A valve shaft and the gearbox that turns it may stand up to 0.3 mm out of line, and this part has to pass the torque between them: 2.8 N m in normal running, 8.4 N m if the valve jams. The valve shaft is 8 mm thick and has a 3 mm cross pin, 18 mm long; take the pin's axis as datum. From the gearbox side come two 3 mm pins parallel to the shaft, opposite each other at 6.9 mm radius, whose tips reach 0.5 mm past the datum. A sensor disc turns 2.8 mm behind the datum, a fixed nut ends 5.2 mm in front of it, and the bore around measures 27 mm. The motion is slow and reverses often, and 500 are made a year.

Offset shafts can turn together if a floating piece slides one way on the first and at right angles on the second. A single ring does this with the pins already there.

It is turned from phosphor bronze, which slides well on steel pins, then drilled and slotted. A 3.04 mm cross hole runs on the valve's pin. A groove of the same width, square to the hole, takes the two gearbox pins. The narrow fit keeps lost motion small when the drive reverses.

The 8.6 mm bore leaves 0.3 mm all round the shaft, which is the offset to be absorbed. The groove is 3.3 mm deep, so the pin tips stop 0.3 mm short of its floor. At 5 mm long the ring ends 0.3 mm from the sensor disc.

With an 18.6 mm outside diameter, each side of the cross pin bears over about 4.7 x 3 mm. At 8.4 N m that is 632 N / 14 mm² = 45 MPa, which bronze stands; the gearbox pins' line contact needs a wear test.

The model, in build123d:

```python
"""Coupling ring. It slides one way on the valve shaft's cross pin, and the other way on the two gearbox pins.

z = 0 is the face toward the gearbox, and z points to the nut; the cross pin's axis, the brief's datum, lies at z = 2.5.
"""

from build123d import *

UP = (Align.CENTER, Align.CENTER, Align.MIN)
EDGE = 0.4
CROSS_PIN_D = 3
COLLAR_D = 18.6
FLOAT_T, FLOAT_BORE, FLOAT_GROOVE = 5, 8.6, 3.3  # the ring of the Oldham coupling, which takes 0.3 of offset


def outline(points, plane=Plane.XY):
    return plane * Face(Wire.make_polygon([(*p, 0) for p in points]))


def stepped(*steps, bore=False, edge=EDGE):
    """Radii and heights of a turned face from its (diameter, length) steps, with its corners chamfered."""
    points, z, way = [], 0, -1 if bore else 1
    for k, (d, length) in enumerate(steps):
        low, high = (d > 0 and (j in (-1, len(steps)) or way * (d - steps[j][0]) > 2.5 * edge) and length > 2.4 * edge for j in (k - 1, k + 1))
        points += [(d / 2 - way * edge, z), (d / 2, z + edge)] if low else [(d / 2, z)]
        z += length
        points += [(d / 2, z - edge), (d / 2 - way * edge, z)] if high else [(d / 2, z)]
    return points


def section(outside, inside=None):
    """Half the section of a turned piece, to revolve about z."""
    inside = inside or [(0, outside[0][1]), (0, outside[-1][1])]
    return outline(outside + inside[::-1], Plane.XZ)


FLOAT_OUT, FLOAT_IN = stepped((COLLAR_D, FLOAT_T), edge=0.3), stepped((FLOAT_BORE, FLOAT_T), bore=True, edge=0.3)

with BuildPart() as part:
    revolve(section(FLOAT_OUT, FLOAT_IN), Axis.Z)
    Box(COLLAR_D + 1, CROSS_PIN_D + 0.04, FLOAT_GROOVE, align=UP, mode=Mode.SUBTRACT)
    with Locations((0, 0, FLOAT_T / 2)):
        Cylinder(CROSS_PIN_D / 2 + 0.02, COLLAR_D + 1, rotation=(90, 0, 0), mode=Mode.SUBTRACT)

result = part.part
```
